A wheel motor's 16 mm shaft lies in an open seat across a 30 mm wide arm, and this part holds it down with 12 kN, so that 15 N m of motor torque cannot turn it. From the middle of the shaft's top, the arm offers four M6 threads at ±8.5 mm along the shaft and ±14 mm across it, and its face lies 1 mm below the shaft's top. There is room for 38 mm along the shaft and 60 mm across, in a dusty indoor base; 4,000 are needed a year.

The force sets the thickness. With 12 kN in the middle and screws 28 mm apart, the bending moment is 12,000 × 28/4 = 84 N m. A plate 33 mm wide and 9.53 mm thick has a section of 500 mm³, so it sees 168 MPa; S235 yields at 235. At 6.35 mm it would see 379 MPa and bend.

The shaft stands 1 mm proud of the arm, so a plain flat plate presses on the shaft and never bottoms on the arm. No groove is needed.

It is laser cut to 33 × 45 mm with 4 mm corners, and the four 6.6 mm holes are drilled. That leaves at least 4.7 mm of steel outside each hole. Tumbling takes off the burrs, and zinc guards against rust.

The model, in build123d:

```python
"""Clamp plate. Four screws at 5 N m, of which their locking patches take 1.2, press the shaft's flat into its seat with 12 kN; the seat would open at 55 N m."""

from build123d import *

BAR = 9.53
CLEAR = {3: 3.4, 4: 4.5, 5: 5.5, 6: 6.6}
ARM_W = 30
SADDLE_HALF = 20.5
CLAMP_HOLES = (8.5, 14)


def grid(size, about=(0, 0)):
    """The four corners of a hole pattern."""
    return [(about[0] + i * size[0] / 2, about[1] + k * size[1] / 2) for i in (1, -1) for k in (1, -1)]


def clamp_holes():
    return grid([2 * c for c in CLAMP_HOLES])


with BuildPart() as plate:
    with BuildSketch():
        RectangleRounded(ARM_W + 3, 2 * SADDLE_HALF + 4, 4)
        with Locations(clamp_holes()):
            Circle(CLEAR[6] / 2, mode=Mode.SUBTRACT)
    extrude(amount=BAR)

result = plate.part
```
